Please design the holder for a fixed front wheel on a patient standing frame. It goes under a steel base rail that is 50 mm wide; take the rail's underside as datum. The wheel is 75 mm in diameter and 26 mm wide, and always points straight ahead. It turns on a sleeve 39 mm long, through which an M8 bolt passes. The axle lies 62.5 mm below the rail, under its middle, so the floor is 100 mm below. Don't stand out past the rail's sides. On an uneven floor one wheel can carry 1000 N, and turning the frame drags the tread sideways with 300 N. Indoor use on smooth floors. We need 600 a year.

The load is light, but the sideways drag wants to fold the holder, so I make it a closed frame. A 50 x 3 mm flat bar of S235 is bent to a U, 45 mm wide outside and 39 inside, and welded under the rail. The axle bolt clamps both legs against the wheel's sleeve, so each leg is held at both ends. 150 N on a 59.5 mm leg gives 4.5 N m, about 74 MPa where the 9 mm hole and the rounded end narrow the bar to 40 mm.

The web leaves 22 mm over the tyre. The legs end 18 mm below the axle, which keeps 13.5 mm of metal under the hole and 19.5 mm of air above the floor. Their ends are rounded to 22 mm, so no corner is left near feet. The holes are drilled in line after bending, as the bend's error would otherwise tilt the wheel.

CAD program (FreeCAD, mm):

```python
"""Wheel fork."""

import FreeCAD as App
import Part
from FreeCAD import Vector

THROUGH = 2000  # length of a cut that goes right through
CLEARANCE = {3: 3.4, 4: 4.5, 5: 5.5, 6: 6.6, 8: 9, 10: 11}  # ISO 273, medium
TUBE_H = 25
RAIL_TOP = 125
WHEEL_D = 75
FORK_W, FORK_L, FORK_T, FORK_R = 45, 50, 3, 22


def arch(length, width, bottom, top, radius):
    """A block along X, centred on the Z axis, with its two long top edges rounded."""
    block = Part.makeBox(length, width, top - bottom, Vector(-length / 2, -width / 2, bottom))
    edges = [e for e in block.Edges if abs(e.CenterOfMass.z - top) < 1e-4 and abs(e.CenterOfMass.x) < 1e-4]
    return block.makeFillet(radius, edges)


FORK_DROP, FORK_TIP = RAIL_TOP - TUBE_H - WHEEL_D / 2, 18
FORK_BEND = 1.5 * FORK_T  # radius of the middle line
FORK_END = -FORK_DROP - FORK_TIP

outside = arch(FORK_L, FORK_W, FORK_END, 0, FORK_BEND + FORK_T / 2)
inside = arch(FORK_L + 2, FORK_W - 2 * FORK_T, FORK_END - 1, -FORK_T, FORK_BEND - FORK_T / 2)
fork = outside.cut(inside).removeSplitter().Solids[0]

# round the corners of both leg ends
corners = [
    e for e in fork.Edges
    if abs(e.CenterOfMass.z - FORK_END) < 1e-4 and abs(abs(e.CenterOfMass.x) - FORK_L / 2) < 1e-4
]
fork = fork.makeFillet(FORK_R, corners)

# wheel axle
fork = fork.cut(Part.makeCylinder(CLEARANCE[8] / 2, THROUGH, Vector(0, -THROUGH / 2, -FORK_DROP), Vector(0, 1, 0)))

result = fork
Part.show(result)
```
